A double-acting piston and its rod drive the mechanism of a small gripper. Origin: the lower stop face, with the piston resting on it; Z upwards, rod downwards; mm.

- Cylinder: 20 H7 bore; upper stop at z 10; travel 4.
- Piston seal: quad ring 17x1.5.
- Rod bore: 7.0, from z 0 to -5.3, with an O-ring 7x1.5 that the rod must enter unharmed. This bore guides the whole part.
- Driven block: seat 6.0 across and 2 deep, its floor at z -12. An M3 screw comes up through it and reaches 5.5 into the rod.
- Air, 3 to 8 bar on either side, must act at once from both stops and must not leak along the screw.
- Force: 251 N down, 221 N up.
- The part must be held against turning, from above, while the screw is tightened.
- 1,000 a year.

A separate rod would need a joint that could leak, so disc and rod are turned as one piece, and the M3 thread is blind. Stainless 420 resists damp air and can be hardened. The rod is induction hardened and ground to 6.95 mm, with a relief at its root where the wheel runs out.

The stops leave 6 mm for the piston after 4 mm of travel. The disc takes 4 mm of that. Bosses 10 mm across take the rest, 0.8 mm below and 1.2 mm above. They meet the stops first, so air reaches the disc's face at once. Two flats on the upper boss, 8 mm apart, take a spanner.

The rim is 19.6 mm, 0.2 mm clear all round, because the rod does the guiding. The seal groove's floor is 17.4 mm across, which squeezes the ring by about 13 per cent.

The rod ends in a 5.9 mm pilot, 12 mm below the stop face. A 30 degree cone behind it opens the O-ring gently.

CAD program (build123d, mm):

```python
"""Piston. Disc and rod in one, with a stop boss on each side of the disc that lets the air in behind it; z = 0 is the lower boss."""

import math
from build123d import *

LEAD_IN = 0.3
DRILL_POINT = 140
M3 = (3, 0.5, 2.5)
STROKE = 4  # each jaw, and the piston
WEDGE_Z = 6  # the wedge is the driven block: its tip's height above the housing's jaw face, with the jaws closed
HEAD_H = 9
ROD_SEAT_D, ROD_SEAT, SEAT_CHAMFER = 6, 2, 0.2  # for the rod's pilot; it stays as hardened
BORE_D, ROD_BORE_D, FIT = 20, 7, 0.05
ROD_D = ROD_BORE_D - FIT
PILOT_D = ROD_SEAT_D - 0.1  # the wedge lines up with the jaws in this play, and the screw then clamps it
SEAT_Z = 21  # the lower stop's height above the same jaw face; in the model it is z = 0
PISTON_D, PISTON_H, PISTON_T = BORE_D - 0.4, 6, 4  # the rod guides it; once housing and cylinder are anodised, the rod's play in its bore and the play between those two take half of the rim's room
BOSS_D, BOSS_H, BOSS_FLATS = 10, 0.8, 8
ROD_L = SEAT_Z + STROKE - (WEDGE_Z + HEAD_H - ROD_SEAT)
ROD_TAP, ROD_DRILL, ROD_MOUTH = 7, 8.5, 3.2
RELIEF_D, RELIEF_W = 6.6, 0.6  # run-out for the grinding wheel at the rod's root
SEAL_ANGLE = 30
PISTON_GROOVE = (17.4, 2, BOSS_H + PISTON_T / 2)
UP = (Align.CENTER, Align.CENTER, Align.MIN)
ROD_LEAD = (ROD_D - PILOT_D) / 2 / math.tan(math.radians(SEAL_ANGLE))  # the cone from pilot to rod, which opens the rod seal


def pair(pitch, y=0):
    """Two points, evenly to the left and right of the middle."""
    return [(-pitch / 2, y), (pitch / 2, y)]


def point_length(d):
    """How far a drill's point reaches past its full diameter."""
    return d / 2 / math.tan(math.radians(DRILL_POINT / 2))


def blind_hole(d, depth, drill_d, drill_depth, mouth=0):
    """A tapped or reamed hole down from z = 0, with its drilling, drill point and countersunk mouth."""
    top = [(mouth / 2, 0), (d / 2, (d - mouth) / 2)] if mouth else [(d / 2, 0)]
    step = [(d / 2, -depth), (drill_d / 2, -depth)] if d > drill_d else []
    with BuildPart(mode=Mode.PRIVATE) as hole:
        with BuildSketch(Plane.XZ):
            Polygon((0, 0), (0, -drill_depth - point_length(drill_d)), (drill_d / 2, -drill_depth), *step[::-1], *top[::-1], align=None)
        revolve(axis=Axis.Z)
    return hole.part


rod_hole = blind_hole(M3[0], ROD_TAP, M3[2], ROD_DRILL, ROD_MOUTH)
with BuildPart() as piston:
    # Disc with its bosses and seal groove
    with Locations((0, 0, BOSS_H)):
        Cylinder(PISTON_D / 2, PISTON_T, align=UP)
    chamfer(piston.edges().filter_by(GeomType.CIRCLE), LEAD_IN)
    Cylinder(BOSS_D / 2, PISTON_H, align=UP)
    with BuildSketch(Plane.XZ):
        with Locations((PISTON_GROOVE[0] / 2, PISTON_GROOVE[2])):
            Rectangle(BOSS_D, PISTON_GROOVE[1], align=(Align.MIN, Align.CENTER))
    revolve(axis=Axis.Z, mode=Mode.SUBTRACT)

    # Two flats hold it while its screw is tightened
    with Locations((0, 0, BOSS_H + PISTON_T)), Locations(*pair(BOSS_FLATS + BOSS_D)):
        Box(BOSS_D, BOSS_D, PISTON_H, align=UP, mode=Mode.SUBTRACT)

    # Rod with its pilot, whose whole end face bears in the wedge, and a blind thread
    rod, pilot, neck = ROD_D / 2, PILOT_D / 2, ROD_SEAT - ROD_L
    with BuildSketch(Plane.XZ):
        Polygon((0, 0), (0, -ROD_L), (pilot - SEAT_CHAMFER, -ROD_L), (pilot, SEAT_CHAMFER - ROD_L), (pilot, neck), (rod, neck + ROD_LEAD), (rod, 0), align=None)
        with Locations((RELIEF_D / 2, 0)):
            Rectangle(ROD_D, RELIEF_W, align=(Align.MIN, Align.MAX), mode=Mode.SUBTRACT)
    revolve(axis=Axis.Z)
    with Locations(Location((0, 0, -ROD_L), (180, 0, 0))):
        add(rod_hole, mode=Mode.SUBTRACT)

result = piston.part
```
